An electrical box 275 mm wide (y) and 310 high (z) needs its back wall, which carries a servo drive and a fan and lets the cables in. Datum: the wall's outer face x = 0, the box's near face y = 0, its underside z = 0.

The steel floor's top is at z = 2, the far wall's inner face at y = 273. The far wall's top is folded inwards as a lip over y 251 to 275, with its underside at z = 306.5. A removable cover lies at y = 0 to 1.5 and is held by an M4 screw at x 14, z 30; its top's underside is at z = 308.5.

On the wall:
- Drive, 1.5 kg, inside: M4 screws at y 58, z 97 and 253.
- Fan, 80 mm square, inside, 55 m³/h: centre y 155, z 160; two M4 screws on a diagonal, 35.75 from centre each way.
- Cable grommet for 2 mm sheet: cut-out 146 wide, 48 high, centre y 172, z 258.
- Pressed M4 earth stud: y 170, z 50.

No finger may reach the fan. 40 a year.

The grommet settles the sheet at 2 mm. DC01 steel can be welded to the floor and far wall, and zinc plating with chromate keeps it conductive for the earth stud.

The wall is laser-cut with a 24 mm flange folded inwards at each side. The far flange lies against the far wall for welding. The near one lies behind the cover, at y = 1.5, and is tapped M4 for its screw. The web runs from z 2 to 306, 0.5 mm clear of the far wall's lip.

Drive and fan screws go into threads cut in the sheet. The drive pulls on its upper screw with only about 6 N: 1 N m over 156 mm.

Nine slots, 4 mm high with round ends and 4 mm bars between, form the fan's guard. The blades turn about 6 mm behind the wall's outer face, and ISO 13857 asks for 2 mm behind slots of up to 4 mm. Slots 5 mm high would slow the air to 5.6 m/s, but would let a finger reach the blades: above 4 and up to 6 mm the standard asks for 10 mm, about 4 mm more than there is. No separate grille is needed, and the slots' 2,190 mm² pass 55 m³/h at 7.0 m/s. The cable cut-out has 4 mm corners and the stud a 4 mm hole.

CAD program (CadQuery, mm):

```python
"""Floor box back."""

import math
import cadquery as cq

SHEET = 1.5
FLOOR_BOX = (365, 275, 310)
CASE_T = 2
ENTRY_CUT = (48, 146)
FAN_HOLES = 71.5
DRIVE_H = 168

# Places on the back, as (y, z)
TWIN_DRIVE = (58, 175)
ENTRY = (172, 258)
FAN = (155, 160)
EARTH_STUD = (170, 50)
COVER_SCREW = (14, 30)  # (x, z) on the near flange


def both(v):
    return (-v, v)


def block(x0, x1, y0, y1, z0, z1):
    return cq.Workplane("XY").box(x1 - x0, y1 - y0, z1 - z0, centered=False).translate((x0, y0, z0))


def oblong(y, z, width, height, radius):
    """A cutter through the back, with rounded corners."""
    return (
        cq.Workplane("YZ")
        .center(y, z)
        .rect(width, height)
        .extrude(CASE_T)
        .edges("|X")
        .fillet(radius)
    )


size = FLOOR_BOX
flange = 24

# The near and far flanges: behind the cover's screws, and against the far wall
near, far = SHEET, size[1] - CASE_T

# Folded sheet, bent to an inside radius of its thickness
outside = block(0, flange, near, far, 5, size[2] - 7).edges("|Z and <X").fillet(2 * CASE_T)
inside = (
    block(CASE_T, flange, near + CASE_T, far - CASE_T, 5, size[2] - 7)
    .edges("|Z and <X")
    .fillet(CASE_T)
)
back = outside.cut(inside)
back = back.union(block(0, CASE_T, near + 6, far - 6, CASE_T, size[2] - 4))

# Cable entry
back = back.cut(oblong(*ENTRY, ENTRY_CUT[1], ENTRY_CUT[0], 4))

# Fan grille: slots no higher than 4 mm, to keep fingers from the blades
for v in range(-32, 33, 8):
    half = round(math.sqrt(38**2 - v**2))
    slot = cq.Workplane("YZ").center(FAN[0], FAN[1] + v).slot2D(2 * half, 4)
    back = back.cut(slot.extrude(CASE_T))

# Earth stud, and tapped holes for the drive and fan screws
points = [EARTH_STUD]
points += [(TWIN_DRIVE[0], TWIN_DRIVE[1] + k) for k in both(DRIVE_H / 2 - 6)]
points += [(FAN[0] + k, FAN[1] + k) for k in both(FAN_HOLES / 2)]
back = back.cut(cq.Workplane("YZ").pushPoints(points).circle(4 / 2).extrude(CASE_T))

# Tapped hole for the cover screw
back = back.cut(
    cq.Workplane("XZ", origin=(0, near, 0))
    .pushPoints([COVER_SCREW])
    .circle(4 / 2)
    .extrude(-CASE_T)
)

result = back
```
